Job: the pivot of a stick-struck release lever on a hi-hat clutch. The lever is steel, 2.5 mm thick, with a 7.0 mm hole chamfered 0.3 mm on one side, and it must swing freely through 15 degrees.

Datum is the end face of a 9 mm zinc boss on the clutch's body. The lever's near side runs 0.1 mm above that face. The boss has an M4 x 0.7 thread that starts 1.1 mm down, below a 4.3 mm plain mouth. At 8.25 mm down the hole breaks into the bore of a sliding rod, which nothing may touch. Above the lever there is free room to a radius of 10 mm round the axis.

A hard blow loads the pivot sideways with 410 N. It must be removable for service and must not rust from sweat. We need 10,000 a year.

A headed shoulder screw does this in one piece. The shoulder, 6.88 mm in diameter and 2.8 mm long, seats on the boss. The screw can therefore be driven tight while the lever keeps 0.12 mm of play in its hole and 0.3 mm along the axis.

The lever bears on 2.2 mm of shoulder beside its chamfer, so a 410 N blow gives 410/(6.88 x 2.2) = 27 MPa. The M4 end is 7.5 mm long and stops 0.75 mm short of the rod's bore. Its first 0.7 mm under the shoulder stays plain, because a rolled thread can't run right up to it, and the boss's mouth clears that neck.

A 10 mm head keeps the lever on, and a 3 mm hexagon socket, 2.2 mm deep, takes the key. The screw is cold-headed from 23MnB4 with a rolled thread, then hardened and nickel-plated.

The part in CadQuery (millimetres):

```python
"""Pivot screw."""

import math

import cadquery as cq

LEVER_T = 2.5
PIVOT_HOLE = 7
PIVOT_THREAD = 4
PIVOT_THREAD_L = 7.5
PIVOT_D = PIVOT_HOLE - 0.12
PIVOT_L = LEVER_T + 0.3
PIVOT_HEAD_D, PIVOT_HEAD_H, PIVOT_KEY, PIVOT_KEY_L = 10, 2.8, 3, 2.2

screw = (
    cq.Workplane("XY")
    .circle(PIVOT_THREAD / 2)
    .extrude(-PIVOT_THREAD_L)
    .faces(">Z")
    .workplane()
    .circle(PIVOT_D / 2)
    .extrude(PIVOT_L)
    .faces(">Z")
    .workplane()
    .circle(PIVOT_HEAD_D / 2)
    .extrude(PIVOT_HEAD_H)
    .faces("<Z or >Z")
    .edges()
    .chamfer(0.4)
)
key = (
    cq.Workplane("XY", origin=(0, 0, PIVOT_L + PIVOT_HEAD_H))
    .polygon(6, PIVOT_KEY / math.cos(math.pi / 6))
    .extrude(-PIVOT_KEY_L)
)

result = screw.cut(key)
```
